Under a small underwater vehicle, a round actuator hangs from a curved plate. This block joins the two near the front. Datum: tube axis, block's middle; x along the tube, y across, z up.

- Tube 34 across. A strap closes from below at z = 0.8 with four M3 screws at x = ±6.7, y = ±24.
- A rubber pad, 14 × 6 × 3, above the tube must be squeezed about 20 percent to press it into the strap.
- Plate: underside slopes from about z = 38 in front to 32 behind. Two bosses with M3 threads, 8 across at the plate and 7.4 at their ends, stop at z = 22, y = ±6.5; their screws enter from below.
- A foam float on each side has a flat at y = ±28, in a pocket 22.6 long from z = -4.6 to 12.6, held by a 2.9 mm tapping screw at z = 4.
- Tow of 100 N along x; seawater.
- 1,000 a year; low unit cost matters.

Four neighbours meet here at different angles, and the top has to follow a slope. Moulding gives all of that in one shot, and 1,000 a year can carry the tool. Glass-filled nylon needs no protection from salt.

A deck between z = 19.4 and 22 does two jobs: the plate's bosses stand on it in a well, and the pad sits beneath. The tube's top is at 17, so the 3 mm pad has 2.4 mm and is squeezed 20 percent.

The block is 22 long and fits the float's pocket. It is cored out under the deck, leaving 2.8 mm end walls that cradle the tube. The wings stay 8 mm thick at the split face, to hold melted-in M3 inserts for a strap that may come off often.

The float screws cut their own thread in 2.3 mm pilots, formed by two side cores. The end faces have 1 degree of draft, and the top keeps 0.15 mm off the plate, so the deck alone sets the height.

The part in CadQuery (millimetres):

```python
"""Front saddle."""

from math import radians, tan
import cadquery as cq

DRAFT = 1  # on the moulded walls
SLOPE = tan(radians(DRAFT))
M3_CLEAR = 3.4
TUBE_D = 34
FLOAT_Z = 4
SADDLES_X, SADDLE_L, WING_Y, WING_Z = (98.5, 185.5), 22, 28, 12.5
FLANK = [(24, WING_Z), (16.8, 19.5), (13.5, 30)]
SPLIT_Z = 0.8
CLAMP_HOLES = [(x, y) for x in (-6.7, 6.7) for y in (-24, 24)]
SADDLE_WALL, HOLLOW_Y, DECK_Z, DECK_TOP, DECK_HOLES_Y, FLOAT_PILOT_D = 2.8, 20, 19.4, 22, (-6.5, 6.5), 2.3
INSERT_D, INSERT_L = 4, 4
PLATE_T, HULL_HALF = 3, 35
HULL = [(55, 56, -0.5), (70, 48.3, -0.5), (85, 42, -0.5), (100, 37.3, -0.5), (115, 33.8, 0.6), (130, 31.2, 2), (145, 29.8, 3.2),
        (160, 29.3, 3.9), (175, 29.4, 4.1), (190, 29.9, 4.2), (205, 31, 4.2), (220, 32.9, 4.2), (235, 35.5, 4.2),
        (250, 38.7, 4.2), (265, 42.3, 4.2), (280, 46.3, 4.2), (295, 50.6, 4.2)]
BOSS_BORE = 3.2
BLEND_R = 0.5


def hull(top, bottom, half=HULL_HALF):
    """A layer that follows the vehicle's belly, from top to bottom above the plate's face."""
    sections = []
    for x, z, rise in HULL:
        section = (
            cq.Workplane("YZ", origin=(x, 0, 0))
            .bezier([(-half, z + top + rise), (0, z + top - rise), (half, z + top + rise)])
            .lineTo(half, z + bottom + rise)
            .bezier([(half, z + bottom + rise), (0, z + bottom - rise), (-half, z + bottom + rise)])
            .close()
        )
        sections.append(section.val())
    return cq.Workplane(obj=cq.Solid.makeLoft(sections))


def both_sides(points):
    return points + [(-u, z) for u, z in points[::-1]]


def drafted(length, z0, z1):
    """A slab across the tube that is length long at z0 and narrows toward z1."""
    return (
        cq.Workplane("XZ")
        .polyline(both_sides([(length / 2, z0), (length / 2 - abs(z1 - z0) * SLOPE, z1)]))
        .close()
        .extrude(2 * WING_Y, both=True)
    )


def saddle_hollow():
    """The coring under a saddle's deck."""
    return (
        cq.Workplane("YZ")
        .polyline(both_sides([(HOLLOW_Y, 0), (HOLLOW_Y - 0.2, 11), (15.5, 15.6), (13.2, DECK_Z)]))
        .close()
        .extrude(SADDLE_L, both=True)
        .intersect(drafted(SADDLE_L - 2 * SADDLE_WALL, 0, DECK_TOP))
    )


def wing_cores():
    """The float screw's pilot and the coring above it, in the +Y wing."""
    return (
        cq.Workplane("XZ", origin=(0, WING_Y + 1, 0))
        .moveTo(0, 8.6)
        .rect(6.4, 3)
        .extrude(7, taper=DRAFT)
        .moveTo(0, FLOAT_Z)
        .circle(FLOAT_PILOT_D / 2)
        .extrude(WING_Y - HOLLOW_Y + 1.5)
    )


def saddle_body(x):
    left = [(-u, z) for u, z in FLANK]
    return (
        cq.Workplane("YZ")
        .moveTo(-WING_Y, SPLIT_Z)
        .lineTo(WING_Y, SPLIT_Z)
        .lineTo(WING_Y, WING_Z)
        .lineTo(*FLANK[0])
        .threePointArc(FLANK[1], FLANK[2])
        .lineTo(FLANK[2][0] - 0.3, 40)
        .lineTo(left[2][0] + 0.3, 40)
        .lineTo(*left[2])
        .threePointArc(left[1], left[0])
        .lineTo(-WING_Y, WING_Z)
        .close()
        .extrude(SADDLE_L, both=True)
        .intersect(drafted(SADDLE_L, 0, 45))
        .edges()
        .filter(lambda e: WING_Z + 1 < e.Center().z < 39 and abs(e.Center().x) > 1)
        .fillet(BLEND_R)
        .cut(hull(20, -PLATE_T - 0.15).translate((-x, 0, 0)))
    )


x = SADDLES_X[0]

tube = cq.Workplane("YZ").circle(TUBE_D / 2).extrude(SADDLE_L, both=True)

# the well that takes the plate's bosses
well = (
    cq.Workplane("XY", origin=(0, 0, 45))
    .placeSketch(cq.Sketch().rect(16.2, 22.2).vertices().fillet(2.4))
    .extrude(DECK_TOP - 45, taper=DRAFT)
)

deck_holes = cq.Workplane("XY").pushPoints([(0, y) for y in DECK_HOLES_Y]).circle(M3_CLEAR / 2).extrude(45)
clamps = cq.Workplane("XY", origin=(0, 0, SPLIT_Z)).pushPoints(CLAMP_HOLES)
clamp_bores = clamps.circle(BOSS_BORE / 2).extrude(45, both=True)
inserts = (
    cq.Workplane("XY", origin=(0, 0, SPLIT_Z))
    .pushPoints(CLAMP_HOLES)
    .circle(INSERT_D / 2)
    .extrude(INSERT_L + 1, both=True)
)

result = (
    saddle_body(x)
    .cut(tube)
    .cut(saddle_hollow())
    .cut(well)
    .cut(deck_holes)
    .cut(clamp_bores)
    .cut(inserts)
    .cut(wing_cores())
    .cut(wing_cores().rotate((0, 0, 0), (0, 0, 1), 180))
)
```
